The worm in a gear shaper's positioning gearbox runs in two taper roller bearings. This part closes the housing at the worm's free end, and sets the bearings' play.

- Housing: a flat end face at least 136 mm square, with a 62 mm bore in the middle.
- Bearing: its outer ring lies 12 mm inside the face. Only that ring may be touched, and its back spans 50 to 60 mm. The exact depth varies from one gearbox to the next, so it must be possible to adjust the part at assembly.
- Worm: its end turns 10 mm inside the face.
- Thrust: the servo's 6 N m through 44 to 1 at 45% gives 119 N m on a wheel of 66 mm pitch radius, so the worm pushes with up to 1.8 kN.
- Oil stands in the bore and must not leak out.
- Quantity: one in each of 20 gearboxes a year.

Everything here is round and on one axis, so the cap is turned from C45 bar.

Its spigot is 61.94 mm across and 13 long, and presses on the bearing's outer ring. The fitter faces its end until the play is right, which saves a set of shims. The ring's nominal depth is 12 mm. A spigot of just that length would leave nothing to face off where the ring lies deeper, and the bearings would stay loose, so this one has 1 mm to spare. Until it is faced, the flange stands about 1 mm off the housing, and the screws must not be tightened, or they would jam the bearings. Facing takes off the end's chamfer, so the fitter cuts it again. The spigot is bored to 53 mm, so it bears only on the outer ring and stays clear of the turning parts. Oil stands against it, so an O-ring sits in a groove 6 mm from the flange, halfway along the faced spigot.

The flange is 132 mm across, to stay within the housing's 136, and 42 thick. Six M8 screws on a 112 mm circle hold it. The worm's 1.8 kN is only 300 N on each.

Beyond the flange the cap narrows to 72 mm, which leaves the screw heads 13 mm of room. This nose ends 96 mm from the housing, and the bore stops 12 mm short of its end, so the cap is closed without a plug.

The part in OpenSCAD (millimetres):

```openscad
/* Worm cap. Its spigot is faced to fit, and sets the worm's bearings. */

$fn = 180;
eps = 0.01;

RUN = 0.06;
LEAD_IN = 1;
EDGE_BREAK = 0.5;
WORM_BOX_Y = [-97, 108];
WORM_SEATS = [-85, 96];
WORM_CAP = [[132, 0, 42], [72, 42, 96]];  // diameter, from z, to z
WORM_CAP_PCD = 112;
CUP_BACKING = 53;
CLEAR_M8 = 9;
BEARING_30206 = [30, 62, 17.25];
CORD_GROOVE = [3.3, 2];  // width, depth
FACING = 1;  // spare length of the spigot, to be faced off

reach = WORM_BOX_Y[1] - WORM_SEATS[1] + FACING;
cup = BEARING_30206[1];


module bolt_circle(pcd, count, z = 0, start = 0) {
    for (k = [0 : count - 1])
        rotate([0, 0, start + 360 * k / count])
            translate([pcd / 2, 0, z])
                children();
}


// A turned piece with every outer corner chamfered.
module shouldered() {
    spigot = (cup - RUN) / 2;
    flange = WORM_CAP[0][0] / 2;
    boss = WORM_CAP[1][0] / 2;
    bottom = WORM_CAP[0][1];
    shoulder = WORM_CAP[0][2];
    top = WORM_CAP[1][2];

    rotate_extrude()
        polygon([
            [0, -reach],
            [spigot - LEAD_IN, -reach],
            [spigot, -reach + LEAD_IN],
            [spigot, bottom],
            [flange - EDGE_BREAK, bottom],
            [flange, bottom + EDGE_BREAK],
            [flange, shoulder - EDGE_BREAK],
            [flange - EDGE_BREAK, shoulder],
            [boss, shoulder],
            [boss, top - LEAD_IN],
            [boss - LEAD_IN, top],
            [0, top]
        ]);
}


// An O-ring's groove in the spigot for that bore.
module cord_groove(bore, z) {
    width = CORD_GROOVE[0];
    depth = CORD_GROOVE[1];
    rotate_extrude()
        translate([bore / 2 - depth, z - width / 2])
            square([depth + 1, width]);
}


difference() {
    shouldered();

    // Halfway along the spigot once it is faced.
    cord_groove(cup, (FACING - reach) / 2);

    translate([0, 0, -reach - eps])
        cylinder(d = CUP_BACKING, h = reach + WORM_CAP[1][2] - 12 + eps);

    // Clearance holes for the cap's screws.
    bolt_circle(WORM_CAP_PCD, 6, WORM_CAP[0][1] - eps, 30)
        cylinder(d = CLEAR_M8, h = WORM_CAP[0][2] - WORM_CAP[0][1] + 2 * eps);
}
```
